This hub piece carries the two folding blades of a drone's pusher propeller. Ten a year; outdoors, in damp grass.

Heights are from its seat on the drive shaft, aft positive.
- Shaft: 5.97 mm plain to 8.5 mm, a thread relief to 10.5 mm, then M6 to 20 mm. The locknut is up to 8 mm high.
- A 2 mm spring pin, up to 2.4 mm across, stands 4.5 mm out of the seat, 5.25 mm from the axis.
- Blade roots: 8 mm wide, rounded at 4.45 mm about a 3 mm pivot screw, edges bevelled 1.1 mm. Pivot to tip is 155 mm; the propeller measures 356 mm.
- Blades stand square to the shaft when open, and fold aft until their tips are within 5 mm of the axis without touching. Both ends need stops.
- A 22 mm spinner sits on the aft face.
- Loads: 18 N thrust, 0.73 N m peak; each blade, 12 g balanced 85 mm from the axis, turns at 5,000 rpm.

Each blade pulls outward with 0.012 x 0.085 x 524² = 280 N, far more than the thrust. I mill the yoke from 7075-T6: strong, light, and accurate enough to keep both blades in balance. Bare, this alloy pits in the damp, so the yoke is anodised.

The propeller's size puts the pivots 178 - 155 = 23 mm from the axis. Each fork is 8.2 mm wide between cheeks of 2.9 mm. Beside the pivot holes the two cheeks keep 43 mm², so the pull gives 6.5 MPa.

The fork itself makes the stops. Its floor is 2 mm thick and lies 0.05 mm under the root of the open blade. Its back wall, 18 mm from the axis, stops the blade at 97 degrees, where the tips are 4 mm from the axis. For that the fork's corners have a radius of only 1 mm, milled with a 2 mm cutter that reaches 8.5 mm down. The wall is then flat to 3.1 mm from the fork's middle, and the root's bevels begin at 2.9 mm. Corners of 1.75 mm would suit a stouter cutter, but they would stand 0.09 mm proud of the wall where the bevels begin, and catch the blade at 95.8 degrees. The tips would then stay 7.3 mm from the axis, 2.3 mm too far.

The body is 10.5 mm thick, so the nut clamps it where the thread begins. The 22 mm hub matches the spinner. A 2.4 mm hole takes the pin, which carries 0.73/0.00525 = 139 N at peak torque.

The part in CadQuery (millimetres):

```python
"""Yoke. The floor of each fork stops its blade when open, the back wall when folded."""

import math
import cadquery as cq

SHAFT_D = 6
EDGE_BREAK = 0.5
DOWEL_SLIP = 2.4
DOWEL_R = 5.25
YOKE_L, YOKE_W, YOKE_T, YOKE_HUB, YOKE_FLOOR, YOKE_CORNER = 58, 14, 10.5, 22, 2, 2
PIVOT_R, PIVOT_Z, PIVOT_HOLE, FORK_W, FORK_R = 23, 6.5, 3.1, 8.2, 1  # FORK_R keeps the corners clear of the root's bevels
ROOT_R = PIVOT_Z - YOKE_FLOOR - 0.05
BLADE_FOLD = 97  # the tips are then 4 from the axis
FORK_BACK = round(PIVOT_R - (ROOT_R + (PIVOT_Z - YOKE_T) * math.cos(math.radians(BLADE_FOLD))) / math.sin(math.radians(BLADE_FOLD)), 2)

outline = (
    cq.Workplane("XY")
    .rect(YOKE_L, YOKE_W)
    .extrude(YOKE_T)
    .edges("|Z")
    .fillet(YOKE_CORNER)
    .union(cq.Workplane("XY").circle(YOKE_HUB / 2).extrude(YOKE_T))
    .edges("|Z")
    .edges(cq.selectors.BoxSelector((-YOKE_HUB / 2, -YOKE_W, 0), (YOKE_HUB / 2, YOKE_W, YOKE_T)))
    .fillet(4)
)

forks = (
    cq.Workplane("XY", origin=(0, 0, YOKE_FLOOR))
    .pushPoints([(FORK_BACK + 10, 0), (-FORK_BACK - 10, 0)])
    .rect(20, FORK_W)
    .extrude(YOKE_T)
    .edges("|Z")
    .fillet(FORK_R)
)

pivots = (
    cq.Workplane("XZ")
    .pushPoints([(way * PIVOT_R, PIVOT_Z) for way in (1, -1)])
    .circle(PIVOT_HOLE / 2)
    .extrude(YOKE_W, both=True)
)

yoke = (
    outline.cut(forks)
    .faces(">Z")
    .workplane(origin=(0, 0, 0))
    .cskHole(SHAFT_D, SHAFT_D + 2 * EDGE_BREAK, 90)
    .faces("<Z")
    .workplane(origin=(0, 0, 0))
    .cskHole(SHAFT_D, SHAFT_D + 2 * EDGE_BREAK, 90)
    .faces(">Z")
    .workplane(origin=(0, 0, 0))
    .center(0, DOWEL_R)
    .hole(DOWEL_SLIP)
    .cut(pivots)
)

result = yoke
```
